If the control fails, a robot's turret must be stopped soon after ±167° from straight ahead. A cast dog on the turret then runs into this part, which sits on the fixed iron base behind the turning axis.

Radii are from that axis, levels from the floor, in mm. Two cheeks on the base leave a radial slot 25.4 wide, from radius 205 to 245, with its floor at level 140 and its top at 151. An M6 thread stands in the slot's floor at radius 236. The dog is 34 wide and sweeps radii 164 to 176 at levels 142 to 165. The base's drum wall reaches out to radius 162, and the turret's floor passes at level 157.

The worst overrun brings 400 J. It may spoil this part but not the castings, and a fitter must be able to renew it. We need 2,000 a year.

The 400 J has to go into something that yields before the iron does, so this is a bar that bends. Normalised S355 is ductile enough for that, with an elongation of about 20%. Bright flat bar of 25 × 12 mm fits the slot with 0.4 mm of play, but cold drawing can leave it under 10% and harder than the sum below assumes, so it must be bought normalised after drawing. It then needs only sawing to 82 mm, one counterbored hole and paint.

The cheeks take the side force. From them 42 mm stands free, to radius 163, and the dog meets it near the tip at about 170°. The bar yields right through at 12 × 25² / 4 × 355 = 666 N m, so with a 40 mm lever the dog feels about 17 kN at first. Once the bar has bent by some 8°, the dog bears on it with its outer corner, at radius 176; the lever is then only 29 mm, and the force rises to about 23 kN. Bending by 30° takes 666 × 0.524 = 349 J. Strain hardening must supply the rest, which a test has to show.

One M6 screw, its head in a counterbore, only holds the bar down. Its hole lies between the cheeks, away from the section that bends, and a bent bar comes off with that one screw.

CAD program (OpenSCAD, mm):

```openscad
// Stop bar.

$fn = 96;

STOP_BAR = [-245, -163];
STOP_BAR_SECTION = [25, 12];
STOP_BAR_LEVEL = 140;
STOP_BAR_SPOT = [-236, 0];
STOP_BAR_SINK = [11, 6.5];  // diameter, depth
STOP_BAR_HOLE = 6.6;  // clearance for M6
eps = 0.01;

module stop_bar_blank() {
    translate([STOP_BAR[0], -STOP_BAR_SECTION[0] / 2, STOP_BAR_LEVEL])
        cube([STOP_BAR[1] - STOP_BAR[0], STOP_BAR_SECTION[0], STOP_BAR_SECTION[1]]);
}

// The counterbored screw hole, below its mouth at z = 0.
module screw_hole() {
    translate([0, 0, -STOP_BAR_SINK[1]])
        cylinder(d = STOP_BAR_SINK[0], h = STOP_BAR_SINK[1] + eps);
    translate([0, 0, -STOP_BAR_SECTION[1] - eps])
        cylinder(d = STOP_BAR_HOLE, h = STOP_BAR_SECTION[1] + 2 * eps);
}

difference() {
    stop_bar_blank();
    translate([STOP_BAR_SPOT[0], STOP_BAR_SPOT[1], STOP_BAR_LEVEL + STOP_BAR_SECTION[1]])
        screw_hole();
}
```
